- Job: links the clear sliding pane of a collection hatch to its lead screw, and shows a safety sensor that the pane is shut.
- Datum: middle of the pane's lower edge, on its back face, pane shut. It opens by moving down 190 mm.
- Pane: 4 mm thick, held by M4 x 10 screws 70 mm either side, 9 mm up, put in from the front.
- Lead nut: axis 21 mm behind, flange seated from below at 12 mm down. Body 10.2 mm; two M3 screws 8 mm either side, from below.
- Sensor: 98.5 mm to the right, 45 mm behind, 34 mm down, looking toward the middle. It needs a metal target 2 to 3 mm away, and only in the last 8 mm of closing.
- Room: a fixed lip 7.5 mm behind, from 9.5 mm up; side walls 113 mm out; a tray from 38 mm behind, 92 mm to each side.
- Load: up to 100 N from the screw, if a hand blocks the pane.
- Splashes of coffee and cleaner. 240 a year.

Screw, pane and sensor lie in three planes, and one folded sheet can reach them all. I use 3 mm 304, laser cut, bent and powder coated, because it gets splashed.

The upright is 180 mm wide and backs the pane's lowest 64 mm. Clinch nuts in its two 5.4 mm holes take the pane's screws. They are of precipitation-hardened stainless steel, as softer ones don't bite in 304. With them it is 5 mm deep, and 6 mm at the screws' ends, so it passes the lip at 7.5. The flange runs back 35 mm at the bottom. It has a 10.5 mm hole for the lead nut and two M3 threads.

At 100 N the flange bends with 100 x 18 = 1800 N mm. If only 60 mm of its width helps, that is 20 MPa.

From the flange a strip turns down at the right and ends in a flag, 20 x 16 mm, outside the tray. Its face is 96 mm from the middle, 2.5 mm from the sensor. Being 16 mm high and centred on the sensor when shut, it is seen only in the last 8 mm.

The model, in build123d:

```python
"""Shutter bar, pane shut. x runs to the right, y to the back and z up; the brief's datum lies at (0, -711, 782)."""

import math
from functools import cache
from build123d import *

CLINCH = {3: 4.2, 4: 5.4, 5: 6.4}
PLATFORM = (180, 140)
CARRIER = 3
NUT_BORE = 10.5
NUT_HOLES = 16
PANE = (206, 205, 4)
PANE_Y = -715
SHUTTER_Y = -690
BAR_TOP, BAR_Z, BAR_SCREW_X, BAR_SCREW_Z = 846, 770, 70, 791
SHUT_SENSOR = (-666, 748)
FLAG = (20, 16)
Y = Vector(0, 1, 0)
Z = Vector(0, 0, 1)
FROM_BASE = (Align.CENTER, Align.CENTER, Align.MIN)
CUT = Mode.SUBTRACT


def block(xs, ys, zs, mode=Mode.ADD):
    with Locations((sum(xs) / 2, sum(ys) / 2, sum(zs) / 2)):
        Box(abs(xs[1] - xs[0]), abs(ys[1] - ys[0]), abs(zs[1] - zs[0]), mode=mode)


def both(half, middle=0):
    return (middle - half, middle + half)


def boss(d, points, way, length, mode=Mode.ADD):
    with Locations(*[Plane(p, z_dir=way) for p in points]):
        Cylinder(d / 2, length, align=FROM_BASE, mode=mode)


def hole(d, points, way, depth):
    boss(d, points, way, depth, CUT)


def bent(plane, line, t, width):
    """Bent sheet along a middle line of (u, v) or (u, v, inside radius); the radius is t if none is given."""
    points = [Vector(p[0], p[1]) for p in line]
    lefts = [Z.cross((b - a).normalized()) for a, b in zip(points, points[1:])]
    mitres = [lefts[0], *((a + b) / (1 + a.dot(b)) for a, b in zip(lefts, lefts[1:])), lefts[-1]]
    with BuildSketch(plane) as section:
        Polygon(*[p + m * t / 2 for p, m in zip(points, mitres)], *[p - m * t / 2 for p, m in zip(points, mitres)][::-1], align=None)
        for k in range(1, len(line) - 1):
            inside = mitres[k] * math.copysign(t / 2, lefts[k - 1].cross(lefts[k]).Z)
            r = line[k][2] if len(line[k]) > 2 else t
            fillet(section.vertices().sort_by_distance(points[k] + inside)[0], r)
            fillet(section.vertices().sort_by_distance(points[k] - inside)[0], r + t)
    extrude(section.sketch, amount=width, dir=plane.z_dir)


def front_at(y):
    """The plane of x and z at that y; its normal points to the customer."""
    return Plane.XZ.offset(-y)


@cache
def make_shutter_bar():
    y, z, back = PANE_Y + PANE[2] + CARRIER / 2, BAR_Z + CARRIER / 2, SHUTTER_Y + 14
    flag_x, flag_z = PLATFORM[0] / 2 + 2 * CARRIER, both(FLAG[1] / 2, SHUT_SENSOR[1])
    with BuildPart() as part:
        bent(Plane.YZ.offset(-PLATFORM[0] / 2), [(y, BAR_TOP), (y, z), (back, z)], CARRIER, PLATFORM[0])
        bent(front_at(back), [(0, z), (flag_x - CARRIER / 2, z), (flag_x - CARRIER / 2, flag_z[0])], CARRIER, FLAG[0])  # flag
        block((flag_x - CARRIER, flag_x), (back, back + FLAG[0]), flag_z)
        hole(CLINCH[4], [(x, y - CARRIER / 2, BAR_SCREW_Z) for x in both(BAR_SCREW_X)], Y, CARRIER)
        hole(NUT_BORE, [(0, SHUTTER_Y, BAR_Z)], Z, CARRIER)
        hole(3, [(x, SHUTTER_Y, BAR_Z) for x in both(NUT_HOLES / 2)], Z, CARRIER)
    return part.part


result = make_shutter_bar()
```
